Flat-pack panels 15 mm thick are drawn together by a fitting that the buyer turns half a turn with a cross-head screwdriver. It sits in a flat-bottomed bore, 12 mm across and 11.5 deep, and must not stand proud of the face. A bolt enters from the panel's edge, 7.5 mm below the face: its head is 5.5 mm across, with a ball-shaped underside of 3.6 mm radius centred on the bore's axis, and its neck is 3 mm. The fitting must let the head in, then hold it against up to 375 N and stay where it is left. Each table has 20, so 40,000 are needed a year.

This is a standard hardware item, so it is bought as a zinc die casting, which gives the hollow shape in one step.

The body is 11.8 mm across, to turn freely in the bore, and 10.5 high, so it sits 1 mm below the face. A 6 mm mouth lets the bolt's head into a chamber of 4 mm radius, set 0.8 mm off the axis. Over the last quarter turn the chamber's wall comes 0.7 mm nearer to the axis and closes behind the head. At the locked position the wall has almost no slope, so the pull does not turn it back. It is 2.7 mm thick there.

A 3.2 mm slot clears the neck and runs 55 degrees past the half turn. The cross recess is 2.5 deep and leaves 1 mm over the chamber.

The part in CadQuery (millimetres):

```python
"""Cam. Drawn locked: the thick side of its eccentric wall, toward +x, stands behind the bolt's head."""

import cadquery as cq

BOARD = 15
CAM_BORE = 12
CAM_DEPTH = 11.5
CAM_PLAY, CAM_SINK, CAM_RECESS = 0.2, 1, (6, 1.4, 2.5)
CHAMBER_R, CAM_THROW, CAM_OVERRUN, SLOT_W, MOUTH_W = 4, 0.8, 55, 3.2, 6


def cross_recess(top, length, width, depth):
    plane = cq.Workplane("XY", origin=(0, 0, top))
    return plane.rect(length, width).extrude(-depth).union(plane.rect(width, length).extrude(-depth))


# It only touches the head here; as sold, its spiral draws the bolt about 1 mm and so clamps the joint
body = (
    cq.Workplane("XY", origin=(0, 0, -CAM_DEPTH))
    .circle((CAM_BORE - CAM_PLAY) / 2)
    .extrude(CAM_DEPTH - CAM_SINK)
)
chamber = (  # chamber for the head, and its mouth
    cq.Workplane("XY", origin=(0, 0, (MOUTH_W - BOARD) / 2))
    .moveTo(-CAM_THROW, 0)
    .circle(CHAMBER_R)
    .extrude(-CAM_DEPTH)
    .moveTo(-CAM_BORE / 2, 0)
    .rect(CAM_BORE, MOUTH_W)
    .extrude(-CAM_DEPTH)
)
slot = (  # slot for the neck
    cq.Workplane("XZ")
    .moveTo(-CAM_BORE / 2, -BOARD / 2)
    .rect(CAM_BORE, SLOT_W)
    .revolve(180 + CAM_OVERRUN, (0, 0, 0), (0, 1, 0))
)

result = body.cut(chamber).cut(slot).cut(cross_recess(-CAM_SINK, *CAM_RECESS))
```
